At the end of its stroke an air cylinder's piston is slowed by trapped air, and this part shuts the main outlet while the air still flows freely before that. It is fixed in an aluminium cap, in a seat 10 mm in diameter and 10 mm deep, with a 7 mm air way behind it. Measured from the seat's mouth, the piston stops with its seal's lip 5.5 mm out, and the lip must have been closed for the last 20 mm. The seal is made for a 12 mm rod. The hole in the piston behind it is 13 mm wide and ends 30 mm from the mouth when the piston is stopped. Pressure around the part peaks at 16 bar. Yearly need: 10,000.

It is a tube with a press seat, and turning from bar gives the seal a round, smooth surface with no parting line. I use 6061-T6, which expands with the aluminium cap, so the press fit keeps its grip.

The 12 mm body must reach 5.5 + 20 = 25.5 mm at full diameter. A taper of 1 mm on the radius over the next 2.5 mm leads it into the seal's lip. That makes 28 mm, 2 mm short of the hole's bottom.

The bore is 7 mm right through, the same as the air way, so the spigot doesn't throttle the flow. The wall is 2.5 mm, and 16 bar outside stresses it by only about 5 MPa.

The tail is 9 mm long, 1 mm short of the seat's floor, so the shoulder seats first. It is 0.04 mm oversize, with a tapered lead so that it starts straight.

The model, in CadQuery:

```python
"""Cushion spigot. z = 0 is the shoulder that lies on the cap's boss."""

import cadquery as cq

PRESS = 0.04
BOSS_END = 36.5
NOSE_END = 38.5
THROAT_D = 7
CUSHION_L = 20
SEAL_LIP_SUNK = 4
SPIGOT_D = 12
SPIGOT_SEAT_D = 10
SPIGOT_TAIL_L = 9
SPIGOT_TAPER = 2.5
BUFFER_T = 3.5
SPIGOT_L = BOSS_END + BUFFER_T + SEAL_LIP_SUNK + CUSHION_L + SPIGOT_TAPER - NOSE_END

tail, body, bore = (SPIGOT_SEAT_D + PRESS) / 2, SPIGOT_D / 2, THROAT_D / 2
spigot = (
    cq.Workplane("XZ")
    .polyline([(bore, -SPIGOT_TAIL_L), (tail - 0.3, -SPIGOT_TAIL_L), (tail, 0.8 - SPIGOT_TAIL_L), (tail, 0), (body, 0),
               (body, SPIGOT_L - SPIGOT_TAPER), (body - 1, SPIGOT_L), (bore, SPIGOT_L)])
    .close()
    .revolve(360, (0, 0), (0, 1))
)

result = spigot
```
